Four steel jaws of an air gripper slide radially, 90 degrees apart, in the part wanted here. Each has a neck 6.93 mm wide and a foot 12 mm wide and 4.43 mm high; the jaw is 10.5 mm tall and must stand 2 mm above the top face, with its outer end at radius 25 mm when open. A finger can load one jaw with 251 N, 20 mm above its top.

The part sits on a plate, taken as height zero. From the plate rise a cross 36 mm across with arms 10 mm wide and 5.5 mm high and radii of 4.2 mm in its inner corners, a central boss 14.6 mm across and 7.5 mm high, and two 2.5 mm dowels, 3.5 mm high, at radius 16.5 mm, 28 and 208 degrees from one arm. Flush pins in the arms must not creep out. Lever tips, 3.4 mm round and 3.04 mm thick, reach up into the jaws, centred between radii 12.5 and 15.5 mm. Four M3 socket screws on a 29 mm circle clamp it down, and four M2 screws on a 15 mm circle hold a cover, all at 45 degrees to the jaws. We make 1,000 a year, for clean indoor cells and greased slides.

Tipping is the hard load: 251 N high on a finger puts several hundred newtons on the slots' lips. I make the lips 4 mm thick in 7075-T6 and hard anodise the slots for the steel jaws. The reamed dowel hole is plugged in the bath: the coat would take 0.025 mm from a hole that is only 0.02 mm wider than its dowel.

The blank is turned to 50 mm by 17 mm and pocketed from below. The pocket clears the cross by 0.2 mm a side, so its walls trap the lever pins. The slots' floor is at 8.5 mm, 1 mm above the boss, and 5 mm wide slots let the lever tips through.

The two crossing T-slots are cut last, in one clamping, so all four jaws share a floor and a centre. The neck slot is 7 mm wide and the undercut 4.5 mm high, which leaves 0.05 mm of play after coating. The undercut is 12.6 mm wide, so the neck alone guides sideways. The M3 heads sit in counterbores 3.3 mm deep, below the fingers.

CAD program (build123d, mm):

```python
"""Head."""

import math
from build123d import *

UPWARD = (Align.CENTER, Align.CENTER, Align.MIN)
DOWNWARD = (Align.CENTER, Align.CENTER, Align.MAX)
QUARTERS = (0, 90, 180, 270)
LEAD_IN, LONG_LEAD_IN = 0.3, 0.5  # chamfers on edges and on the mouths of holes; the long one where pieces meet under the head
PLAY = 0.05  # running and pilot fits
COAT = 0.025  # what hard anodising takes from a fit
SLIP = 0.02  # round a dowel in a reamed hole
DRILL_ANGLE = 140
SCREW_CIRCLE = 29
SCREW_HOLE, COUNTERBORE_D, COUNTERBORE_DEPTH = 3.4, 6.2, 3.3
DOWEL_D = 2.5
DOWEL_RADIUS = 16.5
DOWEL_ANGLE = 28
DOWEL_HOLE_DEPTH = 5
DOWEL_DRILLED = 6
DOWEL_SLOT_L = 3.2  # plate and head each have a reamed hole for one dowel and a slot for the other
CROSS_H = 5.5
CROSS_R = 4.2
GUIDE_BOSS_D = 14.6
HEAD_D, HEAD_H = 50, 17
SLOT_W, LIP_H, TEE_W, TEE_H = 7, 4, 12.6, 4.5
RELIEF_W, RELIEF_DEPTH = 5.6, 0.5
LEVER_SLOT_W, LEVER_SLOT_END = 5, 16
CROSS_GAP, CROSS_POCKET_L, CROSS_POCKET_R = 0.2, 40, 3.3  # the pocket over the plate's cross; its walls shut in the lever pins
COVER_M = 2
COVER_CIRCLE = 15
COVER_HOLE = 2.4
PIN_L = 10
COATED_PLAY = PLAY + COAT
GUIDE_Z = HEAD_H - LIP_H - TEE_H  # the T-slots' floor, above the head's underside
HEAD_HOLE, CROSS_POCKET_DEPTH = GUIDE_BOSS_D + 2 * CROSS_GAP, CROSS_H + CROSS_GAP


def polar(radius, angle):
    return radius * math.cos(math.radians(angle)), radius * math.sin(math.radians(angle))


SCREWS = [polar(SCREW_CIRCLE / 2, a + 45) for a in QUARTERS]
DOWELS = [polar(DOWEL_RADIUS, DOWEL_ANGLE + a) for a in QUARTERS[::2]]
COVER_SCREWS = [polar(COVER_CIRCLE / 2, a + 45) for a in QUARTERS]


def from_above(points, z):
    return [Location((x, y, z)) for x, y in points]


def from_below(points):
    return [Location((x, y, 0), (180, 0, 0)) for x, y in points]


def point_of(d, angle=DRILL_ANGLE):
    """The height of a drill's point."""
    return d / 2 / math.tan(math.radians(angle / 2))


def bored(d, depth, mouth=None):
    """A hole with a chamfered mouth, down from each current location."""
    Cylinder(d / 2, depth, align=DOWNWARD, mode=Mode.SUBTRACT)
    mouth = mouth or d + 2 * LEAD_IN
    Cone(d / 2, mouth / 2, (mouth - d) / 2, align=DOWNWARD, mode=Mode.SUBTRACT)


def drilled(d, depth):
    """A blind hole that ends in the drill's point."""
    Cylinder(d / 2, depth, align=DOWNWARD, mode=Mode.SUBTRACT)
    with Locations((0, 0, -depth)):
        Cone(0, d / 2, point_of(d), align=DOWNWARD, mode=Mode.SUBTRACT)


def pilot_of(d):
    """The drill that goes before a reamer."""
    return round(d - 0.2, 1)


def reamed(d, depth, drill_depth):
    """A blind dowel hole over its drill."""
    drilled(pilot_of(d), drill_depth)
    bored(d, depth)


def rims(part, d, *heights):
    """The circular edges of that diameter about the z axis, at those heights."""
    return [e for e in part.edges().filter_by(GeomType.CIRCLE)
            if abs(2 * e.radius - d) < 1e-4 and any((e.arc_center - Vector(0, 0, z)).length < 1e-4 for z in heights)]


def dowel_slot(angle):
    with BuildSketch() as slot:
        with Locations(polar(DOWEL_RADIUS, angle)):
            SlotOverall(DOWEL_SLOT_L, DOWEL_D + COATED_PLAY, rotation=angle)
    return slot.sketch


def cross_pocket():
    with BuildSketch() as pocket:
        for angle in QUARTERS[:2]:
            RectangleRounded(CROSS_POCKET_L, PIN_L + 2 * CROSS_GAP, CROSS_POCKET_R, rotation=angle)
        fillet(pocket.vertices().sort_by_distance((0, 0))[:4], CROSS_R - CROSS_GAP)
    return pocket.sketch


with BuildPart() as head:
    Cylinder(HEAD_D / 2, HEAD_H, align=UPWARD)
    chamfer(rims(head, HEAD_D, 0, HEAD_H), LEAD_IN)
    extrude(dowel_slot(DOWEL_ANGLE + 180), DOWEL_HOLE_DEPTH, mode=Mode.SUBTRACT)
    chamfer(head.faces().sort_by(Axis.Z)[0].inner_wires().edges(), LEAD_IN)
    extrude(cross_pocket(), CROSS_POCKET_DEPTH, mode=Mode.SUBTRACT)
    chamfer(head.faces().sort_by(Axis.Z)[0].inner_wires().sort_by(SortBy.LENGTH)[-1].edges(), LONG_LEAD_IN)
    with BuildSketch():  # room for the guide's boss and the levers' tips
        Circle(HEAD_HOLE / 2)
        for angle in QUARTERS[:2]:
            SlotCenterToCenter(2 * LEVER_SLOT_END, LEVER_SLOT_W, rotation=angle)
    extrude(amount=GUIDE_Z, mode=Mode.SUBTRACT)
    with BuildSketch(Plane.YZ, Plane.XZ) as slots:  # two crossing T-slots
        with Locations((0, GUIDE_Z)):
            Rectangle(TEE_W, TEE_H, align=(Align.CENTER, Align.MIN))
            Rectangle(SLOT_W, TEE_H + LIP_H, align=(Align.CENTER, Align.MIN))
            Rectangle(RELIEF_W, RELIEF_DEPTH, align=(Align.CENTER, Align.MAX))
        lips = [v for v in slots.vertices().group_by(Axis.Y)[-2] if abs(v.X) < (SLOT_W + TEE_W) / 4]
        chamfer(lips, LEAD_IN)  # clears the root of the jaw's neck
    extrude(amount=HEAD_D / 2, both=True, mode=Mode.SUBTRACT)
    with Locations(*from_above(SCREWS, HEAD_H)):
        Hole(SCREW_HOLE / 2)
        bored(COUNTERBORE_D, COUNTERBORE_DEPTH)
    with Locations(*from_above(COVER_SCREWS, HEAD_H)):
        bored(COVER_M, LIP_H, COVER_HOLE)
    with Locations(*from_below(DOWELS[:1])):
        reamed(DOWEL_D + SLIP, DOWEL_HOLE_DEPTH, DOWEL_DRILLED)

result = head.part
```
